- Closes the left side of a spraying drone's electrics bay and carries the coolant bottle's bracket.
- Datum: middle of the panel's length, on top of the bottom plate.
- Two horizontal plates, each 2 mm thick, lie 64 mm apart. Each has three slots of 21 × 2.5 mm, in line, at -95, 0 and +95 mm.
- Arm blocks leave 276 mm of length between them. Just behind the panel, where the foam lies, they come closer: to 275 mm at the bottom and 270 mm at the top.
- A foam frame 5.5 mm wide seals the inside along all four edges. At the ends it is wider: it reaches past the panel, by 3 mm at the bottom and 0.7 mm at the top, and presses on the arm blocks.
- The bracket has pilot holes for 3.5 mm screws, driven from inside the bay, 8 and 72 mm toward the nose, at heights of 18 and 48 mm.
- The filled bottle weighs 0.4 kg, with its axis 33 mm outside the panel.
- Hosed down daily; splashed with crop chemicals.
- 100 a year.

The plates already have slots, so a flat piece with tabs locates itself and needs no bent flanges or corner brackets. I cut it by laser from 2 mm 5052-H32 sheet, which resists wet chemicals well once anodised.

The wall is 272 × 64 mm, which leaves 2 mm at each end before the arm blocks; the foam closes that gap. Three tabs, 20 mm wide, stand out 2 mm above and below and end flush with the plates' outer faces. In the slots they have 0.5 mm of play at each end and 0.5 mm across the thickness, enough for laser tolerances and a bead of sealant.

Four 4.5 mm holes pass the bracket's 3.5 mm screws with room to line up. They lie well inside the foam frame. The bracket covers them but doesn't seal them, and water from the hose would creep past the screws into the bay, so a bead of sealant goes round each hole before the bracket is screwed on. The bracket's pilot holes run right through to its outer face, where water could follow the threads in behind that bead, so each screw also gets sealant on its thread and under its head. The bottle's moment is only 4 N × 33 mm, about 0.13 N m, so the sheet needs no stiffening.

The model, in CadQuery:

```python
"""Left panel, drawn lying flat: x runs toward the nose, and y is the height above the bottom plate."""

import cadquery as cq

FRAME_Z = 430
PLATE_T = 2
FRAME_GAP = 64
FLOOR_Z = FRAME_Z + PLATE_T
PANEL_HALF = 136
PANEL_TABS = (-95, 0, 95)
TAB_W = 20
BOTTLE_AT = (-244, -40, 438)
BOTTLE_SCREWS = [(-32, 450), (32, 450), (-32, 480), (32, 480)]
CLEAR = {3: 3.4, 4: 4.5, 5: 5.5, 6: 6.6}
holes = [(y - BOTTLE_AT[1], z - FLOOR_Z) for y, z in BOTTLE_SCREWS]  # sealant goes round each, and on the screw's thread and under its head

wall = (
    cq.Workplane("XY")
    .pushPoints([(0, FRAME_GAP / 2)])
    .rect(2 * PANEL_HALF, FRAME_GAP)
    .extrude(PLATE_T)
    .pushPoints([(t, FRAME_GAP / 2) for t in PANEL_TABS])
    .rect(TAB_W, FRAME_GAP + 2 * PLATE_T)
    .extrude(PLATE_T)
    .pushPoints(holes)
    .circle(CLEAR[4] / 2)
    .cutThruAll()
)

result = wall
```
